This is the bottom plate of a folding quadcopter's body. It ties six limb hinges together and carries the battery. We need 1,000 a year.

Measured from the plate's centre, with y forward:
- Four arm hinges lie on the diagonals. Each has M2.5 screws 49.5 and 69.5 mm out, 9.25 mm either side of the line.
- Two leg hinges lie along x, with screws 37 and 57 mm out and the same offset.
- Screws are 6 mm long under the head; the hinges are tapped 5.3 mm deep.
- Each arm hinge pulls outward with up to 240 N.
- Folded limbs hang just outside the edge. Stay within 78 mm on the diagonals and 65.5 mm on the leg lines.
- A battery 45 mm wide, of up to 1 kg, is held by 20 mm straps in front of and behind the hinges, and is shifted to balance the aircraft. Landings reach 3 g.
- Boards fix with M3 screws on 30.5 and 45 mm squares.
- Cables pass through the middle, and battery leads are tied down near it.

The hinges pull in the plane of the plate, and only the battery bends it. At 3 g each strap pulls with 15 N, up to 30 mm beyond the hinge screws, on a tongue with 63 mm of width left beside its slots. That gives 15 × 30 / (63 × 1.5² / 6) = 19 MPa, where phenolic laminate bears some 100 MPa in bending, so a thin flat sheet does the job. I use 1.5 mm phenolic laminate, drilled and routed. Four screws share 240 N, which gives 60 / (2.5 × 1.5) = 16 MPa at each hole. The 6 mm screws then reach 4.5 mm into the hinges without bottoming.

The outline is 130 × 195 mm. Its edges lie 77.4 mm out on the diagonals and 65 mm on the leg lines, just inside the swing of the limbs. That still leaves more than 6 mm of sheet outside the outer screw holes.

Two tongues, 71 mm wide, run out to the front and rear for the battery. Their strap slots are 46.5 mm apart and 39 mm long, so a 20 mm strap can move 19 mm. A 22 mm centre hole passes cables, and two 3.2 mm holes beside it take ties. Windows between the hinge screws and at the root of each tongue save weight. Every inside corner suits a 2.5 mm cutter.

CAD program (build123d, mm):

```python
"""Lower plate."""

from build123d import *

ARM_ANGLES, LEG_ANGLES = (45, 135, 225, 315), (0, 180)
CORNERS = [(1, 1), (-1, 1), (-1, -1), (1, -1)]
M25_CLEAR = 2.7
M3_CLEAR = 3.2
PLATE_T = 1.5
LOWER_OUTLINE = [(65, 44.5, 6), (35.5, 74, 3), (35.5, 97.5, 5)]
HINGE_WINDOW = [(-38.5, 2, 1.6), (-22.5, 7.6, 2.5), (-20, 2.5, 4)]  # from the pivot
CENTRE_HOLE_D, STACK_PITCH = 22, 30.5  # cable hole and the 30.5 mm board square
TONGUE_SLOT_X, TONGUE_SLOT_Y, TONGUE_SLOT = 23.25, 75.5, (39, 4)  # for 20 mm battery straps
TONGUE_WINDOW = [(16, 52, 2.5), (16, 44, 3), (9, 39, 6), (0, 31, 5)]
TIE_HOLE_Y = 19
SPACER_PITCH = 45
ARM_PIVOT_R, LEG_PIVOT_R = 87.5, 75
BASE_SCREW_X = (-18, -38)
BASE_SCREW_Y = 9.25


def mirrored(points, about="xy"):
    """A whole outline from its first quarter ("xy"), its right half ("y") or its upper half ("x")."""
    if "y" in about:
        points = points + [(-p[0], *p[1:]) for p in reversed(points) if p[0]]
    if "x" in about:
        points = points + [(p[0], -p[1], *p[2:]) for p in reversed(points) if p[1]]
    return points


def outline(points):
    """A polygon whose corners are rounded by their third number."""
    with BuildSketch(mode=Mode.PRIVATE) as sketch:
        with BuildLine():
            Polyline(*[p[:2] for p in points], close=True)
        make_face()
        for x, y, radius in [p for p in points if len(p) > 2 and p[2]]:
            fillet(sketch.vertices().sort_by_distance((x, y, 0))[0], radius)
    face = sketch.sketch.face()
    return face if face.normal_at().Z > 0 else -face


def four(x, y):
    return [(i * x, j * y) for i, j in CORNERS]


LIMBS = [(angle, ARM_PIVOT_R) for angle in ARM_ANGLES] + [(angle, LEG_PIVOT_R) for angle in LEG_ANGLES]
PIVOTS = [Rot(0, 0, angle) * Pos(radius, 0) for angle, radius in LIMBS]
BASE_SCREWS = [(x, side * BASE_SCREW_Y) for x in BASE_SCREW_X for side in (1, -1)]
SPACERS = four(SPACER_PITCH / 2, SPACER_PITCH / 2)

with BuildPart() as plate:
    with BuildSketch():
        add(outline(mirrored(LOWER_OUTLINE)))
        with Locations(*PIVOTS):
            add(outline(mirrored(HINGE_WINDOW, "x")), mode=Mode.SUBTRACT)
        with PolarLocations(0, 2):
            add(outline(mirrored(TONGUE_WINDOW, "y")), mode=Mode.SUBTRACT)
        with Locations(*four(TONGUE_SLOT_X, TONGUE_SLOT_Y)):
            SlotOverall(*TONGUE_SLOT, rotation=90, mode=Mode.SUBTRACT)
    extrude(amount=PLATE_T)
    with Locations(*PIVOTS), Locations(*BASE_SCREWS):
        Hole(M25_CLEAR / 2)
    with Locations(*SPACERS, *four(STACK_PITCH / 2, STACK_PITCH / 2)):  # board squares
        Hole(M3_CLEAR / 2)
    with PolarLocations(TIE_HOLE_Y, 2, start_angle=90):
        Hole(M3_CLEAR / 2)
    Hole(CENTRE_HOLE_D / 2)

result = plate.part
```
